The lower end of an upright ball screw must be kept on its axis, and its nut needs a stop there. Take the datum on the screw's axis at the bed's lower end face, with y toward the back. The bed's two cheeks cover x ±20 to ±49.5, y −10 to 31, with M4 threads at (±30, 16). The screw's 8 mm journal reaches 6 mm below the datum and must be free to slide lengthwise in a bearing 8 × 16 × 5 mm. A rubber buffer, 10 mm in diameter and 10 mm high, with a 6 mm long M4 stud stands at (14, 0). A slide passes in front at y −23. Its guide blocks run behind it, at x ±16.5 to ±43.5 and y −23 to −13.25; their lower ends are 4.3 mm above the datum when the nut meets the buffer. The heads of the nut's four M4 flange screws, at (±8, ±14), are then 6 mm above it. The motor can press the nut on the buffer with up to 670 N. 200 a year, indoors.

Bearing seat, stop and fixing holes must agree in position, so I mill them in one 8 mm plate of 6061. It is 99 × 43 mm: flush with the bed at the back and sides, and 1.25 mm short of the passing guide blocks.

The bearing's outer ring is pressed into a 15.99 mm seat, 5 mm deep from above. A 13 mm hole goes on through the last 3 mm, which leaves a shoulder under the ring and room for the screw's end.

The stop load pulls the plate off the bed. Prying about its rear edge, 670 N becomes 670 × 31 / 15 = 1,385 N on the two screws, about 1,020 N on the nearer one, well within an M4 of class 8.8. Their heads are countersunk, so the underside is flat. The buffer's thread goes right through, and its stud has 6 mm of hold.

The guide blocks set the plate's front edge. At 670 N the buffer bears 670 / 78.5 = 8.5 N/mm² and gives more than 5 mm, but the blocks would strike a plate that reached to 3 mm from the slide after 4.3 mm. So the front edge is 8 mm further back, at y −12: that clears the blocks by 1.25 mm and leaves a 4 mm wall in front of the bearing. If the buffer gives 6 mm, the heads of the nut's screws land on the plate and are a hard stop. They land in front of the ball screw and behind it, so the plate's two screws bear no more than above. The front two catch only the plate's edge, by 1.5 mm, but even all 670 N on their 7 mm² or so would be under 100 N/mm², and 6061-T6 yields at 240.

CAD program (CadQuery, mm):

```python
"""Z foot plate. The way up is the brief's, but the brief's datum lies at (0, 100, 8) here: the origin is 100 mm in front of the screw's axis, level with the plate's underside."""

import cadquery as cq

CLEARANCE = {3: 3.4, 4: 4.5, 5: 5.5, 6: 6.6}
MGN12H_HEIGHT = 13
BEARING_SEAT = 15.99
Z_BUFFER = (10, 10, 4)

BRIDGE_Y = 680
CARRIAGE_FACE = -4
BIT_Y = 545
Z_W = 100
Z_BACK = BRIDGE_Y + CARRIAGE_FACE - BIT_Y
Z_SEAT = 90
Z_BED = (8, 280)
SCREW_Y = 100
SLIDE_Y = (Z_SEAT - MGN12H_HEIGHT - 10, Z_SEAT - MGN12H_HEIGHT)
Z_FOOT_SCREW_M = 4

front = SLIDE_Y[1] + 11  # the front edge clears the slide's guide blocks by 1.25

result = (
    cq.Workplane("XY", origin=(0, front, 0))
    .box(Z_W - 1, Z_BACK - front, Z_BED[0], centered=(True, False, False))
    .edges("|Z and <Y")
    .fillet(3)
    # bearing seat, with a shoulder 3 thick below it
    .faces(">Z")
    .workplane(origin=(0, SCREW_Y, 0))
    .cboreHole(13, BEARING_SEAT, Z_BED[0] - 3)
    # foot screws, sunk into the underside
    .faces("<Z")
    .workplane(origin=(0, 116, 0))
    .rarray(60, 1, 2, 1)
    .cskHole(CLEARANCE[Z_FOOT_SCREW_M], 2 * 1.12 * Z_FOOT_SCREW_M, 90)
    # tapped hole for the buffer's stud
    .faces(">Z")
    .workplane(origin=(14, SCREW_Y, 0))
    .hole(Z_BUFFER[2])
)
```
